Where the winch rope leaves our cargo drone it needs a guide, which also parks the empty hook. Datum: the rope's axis at the underside of the bridge plate, z up, y to the tail.

The plate is 3 mm thick with a 16.2 mm hole. M3 screws come through it at x = ±13, into the rope cutter on top. The rope, 2.5 mm thick, runs in a ceramic eyelet, 7 × 12 × 5 mm, which your part holds. A swinging load pushes on it sideways with about 100 N.

Wound in, a round counterweight must centre itself and stop with its top edge, 57 mm across, at z = -42.5. From there it widens slowly downward. The hook's head, 26 mm square, stands 37.5 mm above that edge; the rope's eye passes through it along x and closes over its top. A proximity sensor, 6.5 mm across with 2 mm range, should see the counterweight from +y at z = -46.5. Outdoors, 2,000 a year.

A bell does both jobs: the eyelet sits in its crown, and its flared inside catches the counterweight. Glass-filled nylon takes the knocks quietly, and one moulding replaces a turned guide plus a dock.

Inside, the bell opens from 17.9 mm radius under the crown to 31 mm at the rim, 52 mm down. It reaches 28.5 mm at z = -42.5, which is where the counterweight's edge lands and centres. The hook's head then ends at z = -5, with the rope's eye over it. Under a 3 mm crown, M3 cap heads would reach down to z = -6 over the head's edges, pinch the eye and stop the counterweight up to 3.5 mm short of its seat; even flush heads would leave only 2 mm. So the crown is 2 mm thick and the M3 screws are countersunk, flush with its underside, which leaves 3 mm for the 2.5 mm rope. The room for the eye still has to be checked on the first build. The bell's wall is about 3 mm.

A 16 mm neck fits the plate's hole, so side load goes into the plate and not the screws. The eyelet drops in from above onto a 1 mm lip and is glued, since the rope drags it both ways. Over the thin crown it stands 1 mm out of the neck, into the cutter's 14 mm hole. A 6.6 mm hole at z = -46.5 takes the sensor; it is drilled after moulding, which saves a slide. The rim has a notch 32 mm wide at the front.

The model, in build123d:

```python
"""Fairlead."""

from collections import namedtuple
from functools import cache
from math import radians, tan
from build123d import *

CUT = Mode.SUBTRACT
UP = (Align.CENTER, Align.CENTER, Align.MIN)
Y = Vector(0, 1, 0)
CLEAR = {2.9: 3.2, 3: 3.4, 3.5: 3.9, 4: 4.5, 4.2: 4.6, 5: 5.5, 6: 6.6, 8: 9}
COVE = 1.3
SENSOR_D = 6.5
BRIDGE_T = 3
FAIRLEAD_D, FAIRLEAD_H, FAIRLEAD_NECK, EYELET_D = 68, 52, 16, 12
Bore = namedtuple("Bore", "at along d depth tap thread ream sink", defaults=(0, 0, False, 0))


def plain(at, along, d, depth, ream=False, sink=0):
    return Bore(Vector(at), Vector(along), d, depth, ream=ream, sink=sink)


def drill(bores):
    """Cuts the holes of a table from the piece in hand."""
    for d, depth in sorted({(b.d, b.depth) for b in bores} | {(b.tap, b.thread) for b in bores if b.tap}):
        with Locations(*[Plane(b.at, z_dir=b.along) for b in bores if (d, depth) in ((b.d, b.depth), (b.tap, b.thread))]):
            Cylinder(d / 2, depth, align=UP, mode=CUT)
    for b in (b for b in bores if b.sink):
        with Locations(Plane(b.at, z_dir=b.along)):
            Cone(b.sink / 2, b.d / 2, (b.sink - b.d) / 2, align=UP, mode=CUT)


def turned(profile, mode=Mode.ADD):
    """Revolves an outline of (radius, z) about the z axis; a corner's third number is its radius."""
    with BuildSketch(Plane.XZ) as outline:
        Polygon(*[corner[:2] for corner in profile], align=None)
        for corner in (c for c in profile if len(c) > 2):
            fillet(outline.vertices().sort_by_distance(corner[:2])[0], corner[2])
    if outline.sketch.faces()[0].normal_at().Y > 0:
        return revolve(-outline.sketch.faces()[0], Axis.Z, mode=mode)
    return revolve(outline.sketch, Axis.Z, mode=mode)


def posts(points, root, tip, d, draft=1.0, mode=Mode.ADD):
    """Round bosses or cored holes along z, d across at the tip and wider toward the root."""
    height = abs(tip - root)
    with Locations(*[Plane((x, y, root), z_dir=(0, 0, tip - root)) for x, y in points]):
        Cone(d / 2 + height * tan(radians(draft)), d / 2, height, align=UP, mode=mode)


def block(plane, length, width, depth, radius=0, draft=0, mode=Mode.ADD):
    """A rectangle on the plane, drawn along its normal (against it, if depth is negative) with draft."""
    with BuildSketch(plane) as outline:
        RectangleRounded(length, width, radius) if radius else Rectangle(length, width)
    return extrude(outline.sketch, depth, taper=draft, mode=mode)


def level(z, x=0, y=0):
    return Plane((x, y, z))


FAIRLEAD_SCREWS = [(-13, 0), (13, 0)]
DOCK_HOLE = plain((0, FAIRLEAD_D / 2 + 1, 5.5 - FAIRLEAD_H), -Y, SENSOR_D + 0.1, 7)     # for the sensor that stops the winch as the counterweight comes home


def fairlead_notch():
    with BuildPart() as notch:
        block(level(-FAIRLEAD_H - 1, 0, -FAIRLEAD_D / 2), 32, FAIRLEAD_D - 20, 24, draft=6)
    return notch.part


@cache
def fairlead_moulding():
    """Holds the ceramic eyelet on which the rope runs, and its bell docks the counterweight; z from the bridge's underside."""
    r, neck, seat = FAIRLEAD_D / 2, FAIRLEAD_NECK / 2, EYELET_D / 2 + 0.05
    with BuildPart() as fairlead:
        turned([(seat + 0.05, BRIDGE_T), (neck - 0.05, BRIDGE_T), (neck, 0), (20.5, 0), (r - 0.05, 2 - FAIRLEAD_H), (r, -FAIRLEAD_H), (r - 3, -FAIRLEAD_H), (17.9, -2, COVE), (5.2, -2), (5.2, -1), (seat, -1)])
        posts(FAIRLEAD_SCREWS, 0, -2, CLEAR[3], mode=CUT)
        posts(FAIRLEAD_SCREWS, -2, -0.1, 3, 45, CUT)        # countersunk: the docked hook's rope eye lies right under the heads
        add(fairlead_notch(), mode=CUT)
    return fairlead.part


with BuildPart() as fairlead:
    add(fairlead_moulding())
    drill([DOCK_HOLE])

result = fairlead.part
```
